- Upright that joins a mobile robot's chassis to the removable frame round its top.
- Datum: the corner between the floor plate's top and the side rail's inner face. Both plates are steel, joined there by a 4 mm fillet weld.
- At two of the four places a steel pillar stands 61 mm in from the rail, and the post must join it too.
- The top frame's flat leg lies against the post's outer face. Two M6 screws pass through it, 17 and 49 mm from the rail and 82 mm above the floor.
- A cover starts 111 mm above the floor.
- Load: a foot on the top frame, 1000 N downward, all on one post.
- Indoors, dusty.
- 1200 a year, one kind for all four places.

The post has to tie three plates together and give two screws a thread, so a flat piece is enough. It is laser-cut from 6 mm S355 and welded in.

It is 61 mm wide, which fills the gap from rail to pillar, and 108 mm high, 3 mm below the cover. The lower outer corner is cut off by 7 mm, because the weld between floor and rail runs through there.

The M6 threads go straight through the plate. Six millimetres is one screw diameter of thread, so no nut is needed behind it. Tightened to about 9 kN each, the two screws hold 2 × 9 × 0.15 = 2.7 kN by friction, against the foot's 1 kN.

The outline is flat with through holes, so the same post turns over to serve left and right.

CAD program (build123d, mm):

```python
"""Frame post, seen from the robot's end: x counts from the robot's middle, y from the ground. The brief's datum, the corner of floor and rail, is at x = 429, y = 30."""

from functools import cache
from build123d import *

HALF_W = 435
RIM_Z = 260
FLOOR_Z, FLOOR_T, WEB_T, WEB_TOP = 22, 8, 6, 138
BED = FLOOR_Z + FLOOR_T
RAIL_X = HALF_W - WEB_T
FRAME_SCREWS = [(380, 112), (412, 112)]
PILLAR_X = 360
PILLAR_T = 8
PILLAR_FACE = PILLAR_X + PILLAR_T
HIGH = (Align.CENTER, Align.CENTER, Align.MAX)


def upright(sketch):
    return Sketch([f if f.normal_at().Z > 0 else -f for f in sketch.faces()])


def rounded(points, radius):
    """A polygon with round corners; a third number on a point is its own radius."""
    with BuildSketch() as outline:
        Polygon(*[p[:2] for p in points], align=None)
        for p in points:
            if r := p[2] if len(p) > 2 else radius:
                fillet(outline.vertices().sort_by_distance((*p[:2], 0))[0], r)
    return upright(outline.sketch)


def drilled(places, d, depth=None):
    """So deep, or right through."""
    with Locations(*places):
        Cylinder(d / 2, depth or 2 * RIM_Z, align=HIGH if depth else Align.CENTER, mode=Mode.SUBTRACT)


@cache
def make_frame_post():
    with BuildPart() as post:
        with BuildSketch():
            add(rounded([(PILLAR_FACE, BED, 0), (RAIL_X - 7, BED, 0), (RAIL_X, BED + 7, 0), (RAIL_X, WEB_TOP, 0), (PILLAR_FACE, WEB_TOP)], 4))
        extrude(amount=WEB_T)
        drilled(FRAME_SCREWS, 6)
    return post.part


result = make_frame_post()
```
